This post carries a slewing lifting arm. Heights count from its foot, which is welded to a floor plate. At 1,050 mm its top is welded under a bearing flange. Eight gussets and eight ribs are welded to its outside, their inner edges 100 mm from the axis; the gussets' tips end at 580 mm and are ground flush (detail category 80). The ribs reach 90 mm down from the flange, to 960 mm, and end without a run-out radius (detail category 63).

At 960 mm an air inlet boss goes in from the side. Its spigot is 29.8 mm in diameter and its shoulder stands 100 mm from the axis. A pipe elbow is lowered in from the top to meet it, so the middle must stay open.

The arm bends the post with 12 kN·m, in any direction, and the bending reverses with every half turn. We need 375,000 half turns. It stands indoors in a workshop. 120 a year.

Reversed bending sets the wall; everything else follows from the neighbours. The gussets and the boss's shoulder put the outside at 200 mm, and the open middle makes it a tube, so I saw it from stock to 1,050 mm.

With an 8 mm wall the section modulus is 223 cm³. 12 kN·m then gives 54 MPa, a range of 108 MPa over a half turn. The ribs' tips are the weakest detail: at category 63 that is 2 million × (63/108)³ = 0.4 million cycles. A cycle takes two half turns, there and back, so the post lasts 0.8 million half turns, twice the need. The gussets' tips last twice as long again. A 6 mm wall gives 0.37 million half turns at the ribs, which falls just short.

Fatigue at welds doesn't improve with a stronger steel, so S235 will do. It also welds easily, and it is painted after welding.

The only opening is a 30 mm hole through one wall at 960 mm, which gives the boss 0.2 mm of play. If the boss carried nothing, the stress across that section would be 63 MPa, so its weld goes all round.

The part in CadQuery (millimetres):

```python
"""Lower column."""

import cadquery as cq

BASE_T = 15
COLUMN_D, JOINT_Z = 200, 1084
LOWER_WALL = 8
FLANGE_T = 19
INLET_Z = 975
INLET_HOLE = 30

column = (
    cq.Workplane("XY")
    .circle(COLUMN_D / 2)
    .circle(COLUMN_D / 2 - LOWER_WALL)
    .extrude(JOINT_Z - FLANGE_T - BASE_T)
)

inlet = (
    cq.Workplane("YZ", origin=(-COLUMN_D / 2, 0, INLET_Z - BASE_T))
    .circle(INLET_HOLE / 2)
    .extrude(2 * LOWER_WALL)
)

result = column.cut(inlet)
```
